Each motor pod of a quadcopter hangs on four upright pillars in rubber bushes, and each pillar needs a holder that fixes it to a flat plate. The pillar is 8 mm across and 61 mm long, with an M5 thread in each end. Round its middle sits a barrel 18 mm across and 45 mm high, whose bush flanges, also 18 mm across, must be squeezed between the holder's faces. The plate's face is 16 mm from the pillar's axis and has two 4.5 mm holes, 21 mm above and below mid-height. A holder carries about 21 N of rotor thrust, and the barrel must be free to move slightly. The yearly number is 192.

The holder has to reach over both ends of the pillar and lie flat on the plate, which makes it a channel. I mill it from 6061-T6: the open side first, then the back, with the holes drilled in a jig.

Two 4 mm flanges stand 61 mm apart, so the M5 screws clamp the metal pillar and the rubber keeps its set squeeze. The block is 69 mm high over them. It is 28 mm wide and 30 mm long, which covers the 18 mm bush flanges with 5 mm to spare at the sides and front.

The back is 3 mm thick. That leaves 4 mm between it and the barrel, and an M4 button head takes 2.2 mm of that, so the bolts can go in from inside with their heads clear of the moving barrel.

At 21 N the back sees under 10 MPa. Inner corners have a 2 mm radius for the cutter, and the free corners 4 mm.

The model, in FreeCAD:

```python
"""Clamp block. Origin on the pillar, half way up; the back is toward +X."""

import FreeCAD as App
import Part
from FreeCAD import Vector

M4 = 4.5
M5 = 5.5
UPRIGHT_X = 120
CLAMP_X = 104
STUD_Z = 21
BLOCK_L, BLOCK_W, BLOCK_H, BLOCK_FLANGE, BLOCK_BACK, BLOCK_R, BLOCK_CORNER = 30, 28, 69, 4, 3, 2, 4

back = UPRIGHT_X - CLAMP_X
front = back - BLOCK_L
inner = back - BLOCK_BACK

block = Part.makeBox(BLOCK_L, BLOCK_W, BLOCK_H, Vector(front, -BLOCK_W / 2, -BLOCK_H / 2))
block = block.cut(Part.makeBox(BLOCK_L, BLOCK_W, BLOCK_H - 2 * BLOCK_FLANGE,
                               Vector(inner - BLOCK_L, -BLOCK_W / 2, -BLOCK_H / 2 + BLOCK_FLANGE)))

# inside corners, along Y
block = block.makeFillet(BLOCK_R, [e for e in block.Edges
                                   if abs(e.CenterOfMass.x - inner) < 0.01 and abs(e.CenterOfMass.y) < 0.01])
# upright edges at the flange ends
block = block.makeFillet(BLOCK_CORNER, [e for e in block.Edges
                                        if abs(e.CenterOfMass.x - front) < 0.01
                                        and abs(abs(e.CenterOfMass.y) - BLOCK_W / 2) < 0.01])

holes = [Part.makeCylinder(M5 / 2, BLOCK_H + 2, Vector(0, 0, -BLOCK_H / 2 - 1))]
for z in (STUD_Z, -STUD_Z):
    holes.append(Part.makeCylinder(M4 / 2, BLOCK_BACK + 2, Vector(inner - 1, 0, z), Vector(1, 0, 0)))

result = block.cut(holes)
Part.show(result)
```
